A two-pole induction motor for a router spindle needs the iron part of its rotor, which carries 1.54 mWb per pole, passes 0.6 N m to the shaft and turns at up to 24,000 rpm at an estimated 125 °C. It runs inside a stator 80 mm long with a 31 mm bore and 12 slots, sits on a steel shaft seat of 18.03 mm h5, and holds sixteen straight copper bars of 2.5 mm, evenly spaced at 13.4 mm from the axis and brazed to a copper ring at each end. Production is 5,000 a year.

The rotor's surface passes 12 x 400 = 4,800 stator slots a second, and the flux ripple would heat solid steel. I stack 0.35 mm sheets of M270-35A, stamped and 80 mm long like the stator.

The outside is 30.4 mm, a 0.3 mm air gap. Warming by 100 K takes only 15.2 x 12e-6 x 100 = 0.018 mm of it.

The bars lie in closed round 2.55 mm holes, so steel holds them in at speed. The bridge outside each hole is 0.525 mm, one and a half sheets: about the least that stamps cleanly, and a thicker one would leak more flux past the bars. Under the holes 3.1 mm of iron remains. Alone it would need 3.1 T, so the steel shaft has to share the flux.

The 18 mm bore is shrunk on; 0.6 N m needs just 600 / 9 = 67 N of grip. It is ground after brazing, which can distort the stack. The outside is ground last, from the shaft's journals, to keep the gap even.

CAD program (OpenSCAD, mm):

```openscad
// Rotor core.

$fn = 96;

CORE_L = 80;
STATOR_BORE = 31;
AIR_GAP = 0.3;
ROTOR_D = STATOR_BORE - 2 * AIR_GAP;
ROTOR_BORE = 18;
BARS = 16;
BAR_HOLE = 2.55;
BAR_R = 13.4;

module section() {
    difference() {
        circle(d = ROTOR_D);
        circle(d = ROTOR_BORE);
        for (i = [0 : BARS - 1])
            rotate(i * 360 / BARS)
                translate([BAR_R, 0])
                    circle(d = BAR_HOLE);
    }
}

// The core lies along x
rotate([90, 0, 90])
    linear_extrude(height = CORE_L)
        section();
```
